- Four drone arms are clamped between two plates 3 mm apart. This part fills the space between the front and rear arm roots, so that a knock on one arm passes into the others.
- Datum: centre of the frame; x across, y aft.
- The roots present straight edges at y ±12.8, from x ±3 to about ±11, chamfered 0.3 mm on both faces. Between each left and right root is a 45° notch, running from (±3, ±12.8) to its point at (0, ±15.8).
- Screws with 3.8 mm heads pass upward at (±10, ±10).
- A stand's hook, 7.6 mm wide, enters the middle from below between y −8.8 and −1.4.
- The plates' edges lie about 12 mm either side of centre at the waist.
- Arms and key must be clamped equally.
- 500 a year, used indoors.

The part has to touch four roots and leave its middle and corners free, so it becomes a ring with a pointed tongue at each end.

Its edges lie 0.03 mm short of the roots. It drops in by hand, yet takes up a knock almost at once. The tongues fill the notches and also locate the roots sideways.

The corners are stepped in to 7.7 mm both ways, which keeps the key 2.3 mm from each screw's axis and 0.4 mm from its head. The opening reaches y ±9 and clears the hook by 0.2 mm at its front. The sides are 2.3 mm wide at the waist.

It is routed from 3 mm phenolic laminate, out of the same sheet as the arms, so that any error in sheet thickness is shared. It has no edge chamfers, so its edge is flat over the full 3 mm; the roots' own chamfers leave 2.4 mm of that for bearing.

The part in FreeCAD (millimetres):

```python
"""Key."""

import math

import FreeCAD as App
import Part
from FreeCAD import Vector

ARM = 3.0
BUTT = 0.03                     # gap between the arm roots and the key: they bear on each other before the screws do
ROOT_Y = 12.8                   # where the arm roots bear on the key
TONGUE = 3.0                    # the key's tongue between two roots


def both_sides(half):
    """The corners of an outline that is symmetric about x = 0, from those of its +x half."""
    return half + [(-x, y, r) for x, y, r in reversed(half) if x]


KEY_Y = ROOT_Y - BUTT
KEY_CORNER = [(10.3, 4.5, 8), (11, 7.7, 0.6), (7.7, 7.7, 2.2), (7.7, KEY_Y, 0.8), (TONGUE, KEY_Y, 1.2)]
KEY_EDGE = both_sides([(0, -KEY_Y - TONGUE, 1), *((x, -y, r) for x, y, r in reversed(KEY_CORNER)), *KEY_CORNER, (0, KEY_Y + TONGUE, 1)])
KEY_INSIDE = 9
KEY_WINDOW = both_sides([(4.6, -KEY_INSIDE, 1.5), (8, -4.8, 1.5), (8, 4.8, 1.5), (4.6, KEY_INSIDE, 1.5)])


def rounded(corners):
    """A face inside straight lines, with a radius at each corner."""
    points = [Vector(x, y, 0) for x, y, r in corners]
    arcs = []
    for i, point in enumerate(points):
        r = corners[i][2]
        back = (points[i - 1] - point).normalize()
        ahead = (points[(i + 1) % len(points)] - point).normalize()
        half_angle = back.getAngle(ahead) / 2
        inward = (back + ahead).normalize()
        reach = r / math.tan(half_angle)
        middle = point + inward * (r / math.sin(half_angle) - r)
        arcs.append((point + back * reach, middle, point + ahead * reach))

    edges = []
    for i, (start, middle, end) in enumerate(arcs):
        edges.append(Part.Arc(start, middle, end).toShape())
        edges.append(Part.LineSegment(end, arcs[(i + 1) % len(arcs)][0]).toShape())
    return Part.Face(Part.Wire(edges))


key = rounded(KEY_EDGE).extrude(Vector(0, 0, ARM))
key = key.cut(rounded(KEY_WINDOW).extrude(Vector(0, 0, ARM)))

result = key
Part.show(result)
```
